Fat and juices that drip through an oven's wire rack need a shallow pan, which the user slides out and washes.

Datum: midway between the two runners that carry it, level with their tops; mm.

- Runners: 2.5 wires running front to back, centres 107.2 to each side, 176 long.
- The runners' upright ends: inner faces 118 to each side.
- Rack frame: 6 above the datum; the pan slides out beneath it.
- Door and back panel: 103 free to the front and to the back.
- Heater guard: 22 below.
- Holds at least 0.3 litre.
- Oven air to 230 °C, hot fat, dish soap, bare fingers on the edge.
- 300,000 a year.

The pan hangs by its rim, so the runners fix its width. The rim is 231 mm wide, which leaves about 2.5 mm to the upright wires on each side. The bowl's walls pass about 1 mm inside the runners and guide the pan as it slides.

It is aluminium 3003, 0.8 mm thick: light, rust-free and easy to draw. It is blanked, drawn and trimmed, and the rim is brushed smooth for fingers.

The bowl is 11 mm deep and holds about 205 × 169 × 11 mm = 0.38 litre. Its underside stays 11 mm above the heater guard. The walls slope 15° and the floor meets them in a 3.5 mm radius, which suits a single shallow draw and leaves no corner for burnt fat. The rim, 198 mm front to back, is flat all round and 0.8 mm thick, so it passes freely under the rack frame.

The part in FreeCAD (millimetres):

```python
"""Pan."""

import math
import FreeCAD as App
import Part
from FreeCAD import Vector

PAN, PAN_BOWL, PAN_T = (231, 198, 22), (202.5, 166, 11), 0.8


def mound(length, width, height, corner, slope, r, d):
    """A drawn shape on z = 0, by the sizes of its top; d gives the same shape a sheet's thickness further out."""
    run = (height + 1) * math.tan(math.radians(slope))
    grow = 2 * d * math.tan(math.radians(45 - slope / 2)) + 2 * run
    r_low = corner + grow / 2
    r_top = r_low - run
    low, top = d - 1, d + height
    x, y = length / 2 - corner, width / 2 - corner

    def section(half):
        return [(-half - r_low, low), (half + r_low, low), (half + r_top, top), (-half - r_top, top), (-half - r_low, low)]

    lengthwise = Part.Face(Part.makePolygon([Vector(u, -y, z) for u, z in section(x)])).extrude(Vector(0, 2 * y, 0))
    crosswise = Part.Face(Part.makePolygon([Vector(-x, v, z) for v, z in section(y)])).extrude(Vector(2 * x, 0, 0))
    corners = []
    for i, (cx, cy) in enumerate([(x, y), (-x, y), (-x, -y), (x, -y)]):
        centre = Vector(cx, cy, low)
        cone = Part.makeCone(r_low, r_top, height + 1, centre, Vector(0, 0, 1), 90)
        corners.append(cone.rotated(centre, Vector(0, 0, 1), 90 * i))

    body = lengthwise.multiFuse([crosswise] + corners).removeSplitter()
    rim = [e for e in body.Edges if abs(e.CenterOfMass.z - top) < 0.01]
    return body.makeFillet(r + d, rim)


def dish(length, width, height, corner, slope, r, d):
    """A flat sheet with a drawn hollow, as the solid under it, to d above its underside."""
    sheet = Part.makeBox(520, 250, 10 + d, Vector(-260, -125, -10))
    body = sheet.fuse(mound(length, width, height, corner, slope, r, d)).removeSplitter()
    foot = [
        e
        for e in body.Edges
        if abs(e.CenterOfMass.x) < 110 and abs(e.CenterOfMass.y) < 95 and abs(e.CenterOfMass.z - d) < 0.01
    ]
    return body.makeFillet(r - d, foot)


def pan_form(d):
    form = dish(*PAN_BOWL, 12, 15, 3.5, d)
    return form.rotated(Vector(0, 0, 0), Vector(1, 0, 0), 180).translated(Vector(0, 0, PAN_T))


blank = Part.makeBox(PAN[0], PAN[1], 40, Vector(-PAN[0] / 2, -PAN[1] / 2, -20))
uprights = [e for e in blank.Edges if abs(e.tangentAt(e.FirstParameter).z) > 0.99]
pan = blank.makeFillet(PAN[2], uprights).common(pan_form(PAN_T)).cut(pan_form(0))

result = pan
Part.show(result)
```
